The backbone of a 1.8 m scraper that strikes off fresh concrete. Everything else on the scraper is welded or screwed to it.

Datum: z up from the finished surface, y forward from the line of the two masts, x from the middle.

- Masts at x ±485. Their sockets, 80 mm high from z 55, end at y 19 and are joined to the spine by ribs.
- A sheet blade, upright from z 62 to 176, is welded along its front.
- Each end is closed by an 8 mm cap, inside end plates whose inner faces stand 1794 mm apart.
- Brackets for a trailing beam are welded behind, at x ±385, up to z 166.
- A tilt sensor sits behind the middle, on two M5 screws 64 mm apart.
- If one end snags, 2.2 kN pulls it back at z 4.
- Wet concrete. 100 a year.

A snag bends the overhang beyond the mast and also twists it, because the pull acts near the ground. A closed tube resists both; a plate or an open channel would twist.

I use 30 × 120 × 2.5 mm rectangular tube in S235. The pull acts 415 mm outside the mast and gives 913 N·m, or about 116 MPa. The twist, 2.2 kN × 106 mm, adds only some 14 MPa of shear. The 120 mm height gives the blade, the mast ribs and the beam's brackets long welds. It also keeps the edge straight: under the weight of blade, beam and clinging concrete the ends sag by less than a hundredth of a millimetre.

The tube is sawn to 1778 mm, the space between the end plates less two caps. Its thin wall can't hold threads for the sensor, so two 7 mm holes, 32 mm either side of the middle of the rear face, take M5 rivet nuts.

CAD program (OpenSCAD, mm):

```openscad
// Scraper spine.
//
// The origin is the middle of the tube, which lies at x 0, y 50, z 110 from the brief's datum; the axes point the same way.

$fn = 96;

SIDES = [-1, 1];  // left, right
M5_SEAT = 7;  // rivet nut hole
THIN_WALL = 2.5;
TILT_SCREW = 32;
SCRAPER_L = 1800;
SPINE_W = 30;
SPINE_H = 120;
END_PLATE_T = 3;
END_CAP_T = 8;

SPINE_X = SCRAPER_L / 2 - END_PLATE_T - END_CAP_T;

module rounded_rectangle(width, height, r) {
    offset(r = r)
        square([width - 2 * r, height - 2 * r], center = true);
}

// Cold-formed rectangular tube.
module hollow_section(width, height, wall) {
    difference() {
        rounded_rectangle(width, height, 1.5 * wall);
        rounded_rectangle(width - 2 * wall, height - 2 * wall, 0.5 * wall);
    }
}

module spine() {
    difference() {
        rotate([90, 0, 90])
            linear_extrude(height = 2 * SPINE_X, center = true)
                hollow_section(SPINE_W, SPINE_H, THIN_WALL);

        for (s = SIDES)
            translate([s * TILT_SCREW, 0, 0])
                rotate([90, 0, 0])
                    cylinder(d = M5_SEAT, h = SPINE_W);
    }
}

spine();
```
